- Holds a culture dish down on a bed by light finger pressure, about half a newton.
- Pivot: a fixed post 4.8 mm across that stands 8 mm above the bed. A washer 7 mm across on its top stops the clip from rising.
- A spring round the post, 6.8 mm outside, pushes the clip up against that washer with about 5 N.
- The largest dish is 90 mm across, with its centre 85 mm from the pivot. Its rim stands up to 8 mm above the bed.
- The dish stands in a recess 5 mm deep in the bed's flat face. The recess's side is 21 mm from the pivot; on the other side the bed ends 6 mm from the pivot.
- The clip must swing all round by hand, and must not rattle when it holds nothing.
- It gets wet, and is wiped with disinfectant.
- Make 600 a year.

The dish's rim is 85 - 45 = 40 mm from the pivot, so the finger must reach past that. I let it end 47.5 mm out, with its lowest point at 43 mm, just inside the rim.

It is laser-cut from 0.6 mm spring-hard 301 and bent on the brake, which needs no die of its own. The finger leaves the pivot flat, dips 12.5° from 8 mm out, and turns up 15° at the toe, which keeps the cut end off the bed. The toe's end is only about 1 mm up, so it can't ride over a rim of 8 mm by itself: the tail must lift it. Its free shape reaches about 0.3 mm below the bed's face, so an empty clip rests lightly on the bed and can't rattle. Over the recess or past the bed's edge the finger hangs free, and there the spring alone keeps the clip from rattling. On the way back its side would meet the edge, 0.3 mm too low, so the tail must be pressed to lift it over. Hard strip cracks in tight bends, so the inside radii are 2.4 and 3 mm, four and five times the thickness.

The 5.1 mm hole is loose on the post, so a rim tilts the clip about the washer's edge against the spring. That gives 5 × 3.5 / 36.5, or about 0.5 N, at first touch, and somewhat more as a high rim lifts the finger.

Behind the pivot a tail 10.5 mm long and 10.7 mm wide takes a fingertip: pressed down, it raises the finger. A tilt of 12° clears a rim of 8 mm, and the loose hole allows 14°. The clip narrows to about 5 mm at the tip.

Square corners in hard 0.6 mm sheet can cut gloves and skin, so the tail's are rounded to 3 mm and the tip's to 2 mm. All edges are deburred after cutting, while the blank is still flat.

The model, in build123d:

```python
"""Dish clip. The origin lies on the post's axis in the clip's upper face, 8 mm above the bed's face; z is up, and the finger runs along +y."""

from build123d import *

UP, DOWN, RIGHT, LEFT, AFT, FORE = (Vector(v) for v in ((0, 0, 1), (0, 0, -1), (1, 0, 0), (-1, 0, 0), (0, 1, 0), (0, -1, 0)))
HOME = Vector(0, 0, 0)
CUT = Mode.SUBTRACT
CLIP_T, CLIP_L, CLIP_DIP, CLIP_POST_D, CLIP_POST_H = 0.6, 44, 12.5, 4.8, 8
CLIP_W, CLIP_TIP_W, CLIP_TAIL, CLIP_KNEE, CLIP_TOE, CLIP_TOE_RISE = 11, 5, 11, 8, 5, 15


def plan(z, at=HOME):
    """The level layout plane at z, for a piece whose origin is at `at`; sketches on it run in x and y."""
    return Plane(Vector(0, 0, z) - at)


def rounded(points):
    """A closed outline through (a, b) or (a, b, corner radius)."""
    with BuildSketch() as outline:
        Polygon(*[p[:2] for p in points], align=None)
        for a, b, r in (p for p in points if len(p) > 2):
            fillet(outline.vertices().sort_by_distance((a, b, 0))[0], r)
    return outline.sketch


def folded(points, t, radii):
    """The section of a bent sheet, which lies to the left of the points; the radii are the inside ones."""
    outside = [Vector(p) for p in points]
    lefts = [UP.cross((b - a).normalized()) for a, b in zip(outside, outside[1:])]
    inside = [p + (m + n) * t / (1 + m.dot(n)) for p, m, n in zip(outside, lefts[:1] + lefts, lefts + lefts[-1:])]
    turns = [m.cross(n).Z for m, n in zip(lefts, lefts[1:])]
    skin = lambda line, s: [(line[0].X, line[0].Y), *[(p.X, p.Y, r + t * (s * turn > 0)) for p, r, turn in zip(line[1:], radii, turns)], (line[-1].X, line[-1].Y)]
    return rounded(skin(outside, 1) + skin(inside, -1)[::-1])


def both_flanks(right):
    return rounded(right + [(-p[0], *p[1:]) for p in right[::-1]])


heel = Vector(CLIP_KNEE, 0) + Vector(CLIP_L - CLIP_KNEE, 0).rotate(Axis.Z, -CLIP_DIP)
toe = heel + Vector(CLIP_TOE, 0).rotate(Axis.Z, CLIP_TOE_RISE)
with BuildPart() as clip:
    with BuildSketch(Plane.YZ):
        add(folded([(toe.X, toe.Y), (heel.X, heel.Y), (CLIP_KNEE, 0), (-CLIP_TAIL, 0)], CLIP_T, [5 * CLIP_T, 4 * CLIP_T]))
    extrude(amount=CLIP_W, both=True)
    with BuildSketch(plan(1)):
        add(both_flanks([(CLIP_W / 2, -CLIP_TAIL + 0.5, 3), (CLIP_TIP_W / 2, toe.X - 0.5, 2)]))  # round corners, to spare gloves and skin; all edges are deburred
        Circle(CLIP_POST_D / 2 + 0.15, mode=CUT)
    extrude(amount=-CLIP_POST_H - 2, mode=Mode.INTERSECT)

result = clip.part
```
